This is the chassis of a small two-wheeled toy car; the units listed below screw to it. Datum: plate centre, underside z = 0, x along the axle, y to the rear.

- Screws, 2.3 mm thread-forming, 0.8 mm pitch:
  - axle brackets on top: x ±27.5, y ±2.5
  - neck on top: x ±2.5, y −16.5
  - switch on top: x −7.5 and 17.5, y 16.5
  - motor clamp below: x −12.5 and −7.5, y ±12.5
  - cell holder below: x 17.5, y ±2.5
- The motor's flat lies on the underside from x −25 to 0, centred on y = 0. Keep it within 0.3 mm endwise either way. Its front edge is rounded 1 mm; its end faces are free of bosses for 4 mm below the plate.
- Spare holes at 5 mm pitch along x, for other kits.
- A gear turns beyond x = −33.
- Load: 60 g in all, plus a child's handling.
- 100,000 a year, indoor toy.

Fourteen screw positions and a field of spare holes suit one moulding with every hole cored. ABS takes thread-forming screws and stays flat.

The plate is 60 × 37 × 2 mm. Two millimetres gives 2.5 turns of thread at 0.8 mm pitch. The 1.85 mm holes stand in twelve columns 5 mm apart, with outer rows at y ±16.5 for neck and switch. Four windows take out about 650 mm², or 1.4 g, and leave all the listed screw positions.

Two ribs under the plate stand 25.5 mm apart, so the 25 mm motor has 0.25 mm at each end. They are 2.2 mm deep, enough to reach past the can's 1 mm rounded edge and short of the bosses. Their lower edges are chamfered, so the motor drops in.

The gate sits in a dimple 0.1 mm deep on top. Outer edges, windows and ribs have 1° of draft.

The model, in CadQuery:

```python
"""Plate. Underside at z = 0."""

import cadquery as cq

GRID = 5
DRAFT = 1
LEAD_IN = 0.3
PILOT_D = 1.85
PLATE_L, PLATE_W, PLATE_T = 60, 37, 2
PLATE_COLUMNS, PLATE_INNER_ROWS, PLATE_OUTER_ROW = 12, 6, 16.5
PLATE_CORNER_R, PLATE_EDGE_R = 0.6, 0.3
WINDOWS = ((-5, 25, 5, 14), (-25, -15, 5, 10.5))    # x from, x to, y from, y to; mirrored in y
GATE_DIMPLE_X, GATE_DIMPLE_D, GATE_DIMPLE_DEPTH = -5, 1.8, 0.1
STOP_L, STOP_W, STOP_H, STOP_ROOT_R, STOP_PLAY = 3, 1.2, 2.2, 0.3, 0.25   # a rib under the plate at each end of the motor
MOTOR_L = 25
MOTOR_FRONT_X = -25


def plate_holes():
    columns = [(k - (PLATE_COLUMNS - 1) / 2) * GRID for k in range(PLATE_COLUMNS)]
    rows = [(k - (PLATE_INNER_ROWS - 1) / 2) * GRID for k in range(PLATE_INNER_ROWS)] + [-PLATE_OUTER_ROW, PLATE_OUTER_ROW]
    return [(x, y) for x in columns for y in rows if not any(x0 < x < x1 and y0 < abs(y) < y1 for x0, x1, y0, y1 in WINDOWS)]


plate = (
    cq.Workplane("XY")
    .placeSketch(cq.Sketch().rect(PLATE_L, PLATE_W).vertices().fillet(PLATE_CORNER_R))
    .extrude(PLATE_T, taper=DRAFT)
    .faces(">Z").edges().fillet(PLATE_EDGE_R)
)

for x0, x1, y0, y1 in WINDOWS:
    outline = cq.Sketch().rect(x1 - x0, y1 - y0).vertices().fillet(PLATE_EDGE_R)
    for side in (-1, 1):
        window = (
            cq.Workplane("XY", origin=((x0 + x1) / 2, side * (y0 + y1) / 2, 0))
            .placeSketch(outline)
            .extrude(PLATE_T, taper=DRAFT)
        )
        plate = plate.cut(window)

plate = (
    plate.faces(">Z").workplane(origin=(0, 0, PLATE_T))
    .pushPoints(plate_holes()).hole(PILOT_D)
    .pushPoints([(GATE_DIMPLE_X, 0)]).hole(GATE_DIMPLE_D, GATE_DIMPLE_DEPTH)
)

# The motor drops in between two ribs, which keep its pinion under the gear
stops = (
    cq.Workplane("XY", origin=(MOTOR_FRONT_X + MOTOR_L / 2, 0, 0))
    .rarray(MOTOR_L + 2 * STOP_PLAY + STOP_L, 1, 2, 1)
    .rect(STOP_L, STOP_W)
    .extrude(-STOP_H, taper=DRAFT)
)
roots = cq.selectors.BoxSelector((-PLATE_L / 2 + 1, -STOP_W, -0.01), (PLATE_L / 2 - 1, STOP_W, 0.01))
plate = (
    plate.union(stops)
    .edges(roots).fillet(STOP_ROOT_R)
    .faces("<Z").edges("|Y").chamfer(LEAD_IN)
)

result = plate
```
